- Job: closes the outboard end of a robot's wheel and carries its outer bearing's cap. It turns with the wheel.
- Datum: z runs outward from the wheel's inboard face.
- Wheel barrel: bore 95.6 mm, open from z = 66 to 76; end face at z = 76, 112 mm across; ten M3 threads on a radius of 51.
- A ring gear, pressed into the barrel, ends at z = 66 and must not creep outward.
- Bearing cap: a boss 31.96 mm across passes through the middle; its flange, 54 mm across, lies from z = 77 to 83, with three M4 threads on a radius of 22.
- A fixed gear carrier, 66 mm across, reaches z = 75.
- A tyre-clamping ring seats at z = 79 under the same ten screws.
- Load: about 1,100 N across the bearing, z = 81, and 1 kN along it, when the tread takes a 1 kN side knock.
- Grease inside, rain outside. 800 a year.

The bearing sits further out than the barrel's end, so the disc is dished. Its rim lies from z = 76 to 79 and its middle from 83 to 86, joined by a cone. The hollow makes room for the cap's flange and clears the carrier. Rim and middle are 3 mm thick, and the cone stiffens both against the bearing's loads.

The 1 kN only pulls on the ten M3 screws, 100 N each, but the 1,100 N shouldn't hang on them in shear. A spigot of 95.56 mm fits the barrel with 0.04 mm of play and carries it. The spigot is 9.8 mm long and ends at z = 66.2, only 0.2 mm from the ring gear, so it also stops the gear from walking out. It is a ring with a 3.3 mm wall, not a solid plug, which saves weight. No turning tool leaves a sharp corner at its root: a nose radius of 0.4 mm would ride on the barrel's unchamfered edge and hold the rim almost 0.3 mm off its seat. So a groove 1 mm wide and 0.5 mm deep runs round the root, which leaves 2.8 mm of wall.

I turn it from a sawn slug of 6061 and drill the thirteen clearance holes in a jig. It is powder coated, with spigot and bore masked, since a coat there would spoil the fits. Neither fit is tight, so flange sealant between rim and barrel and between cap and disc keeps the grease in and the rain out; thread lock seals the M4 threads.

The part in CadQuery (millimetres):

```python
"""Hub disc."""

from math import dist
import cadquery as cq

CLEAR = {3: 3.4, 4: 4.5, 5: 5.5}  # clearance holes by thread
SEAT_R = 56
RING_SEAT_R = 47.5
OUTER_SCREW_R = 51
RIM_SCREWS = 10
CAP_R, CAP_SCREW_R, CAP_SCREWS, CAP_PHASE = 16, 22, 3, 158
SHELL_Z = (6, 76)
DISC_Z = 79
DISC_BACK = 83
FACE_Z = 86
GEAR_Z = (54, 65.5)
DISC_SEAT_R = RING_SEAT_R + 0.3
GROOVE_W, GROOVE_DEPTH = 1, 0.5  # at the spigot's root, so that the tool's nose radius clears the barrel's edge


def chamfered(points):
    """A profile of (radius, z) corners; a third number chamfers that corner."""
    out = []
    for before, (r, z, *size), after in zip([points[-1], *points], points, [*points[1:], points[0]]):
        for other in (before, after) if size else ():
            part = size[0] / dist((r, z), other[:2])
            out.append((r + (other[0] - r) * part, z + (other[1] - z) * part))
        if not size:
            out.append((r, z))
    return out


HUB_DISC = [(CAP_R, DISC_BACK, 0.3), (35, DISC_BACK), (44.5, SHELL_Z[1]), (44.5, GEAR_Z[1] + 0.7), (DISC_SEAT_R - 0.02, GEAR_Z[1] + 0.7, 0.5),
            (DISC_SEAT_R - 0.02, SHELL_Z[1] - GROOVE_W), (DISC_SEAT_R - 0.02 - GROOVE_DEPTH, SHELL_Z[1] - GROOVE_W),
            (DISC_SEAT_R - 0.02 - GROOVE_DEPTH, SHELL_Z[1]),
            (SEAT_R, SHELL_Z[1], 0.3), (SEAT_R, DISC_Z, 0.3), (45.5, DISC_Z), (36, FACE_Z), (CAP_R, FACE_Z, 0.3)]

disc = (
    cq.Workplane("XZ")
    .polyline(chamfered(HUB_DISC))
    .close()
    .revolve(360, (0, 0, 0), (0, 1, 0))
    .faces(">Z")
    .workplane(origin=(0, 0, FACE_Z))
    .polarArray(OUTER_SCREW_R, 0, 360, RIM_SCREWS)
    .hole(CLEAR[3])
    .polarArray(CAP_SCREW_R, CAP_PHASE, 360, CAP_SCREWS)
    .hole(CLEAR[4])
)

result = disc
```
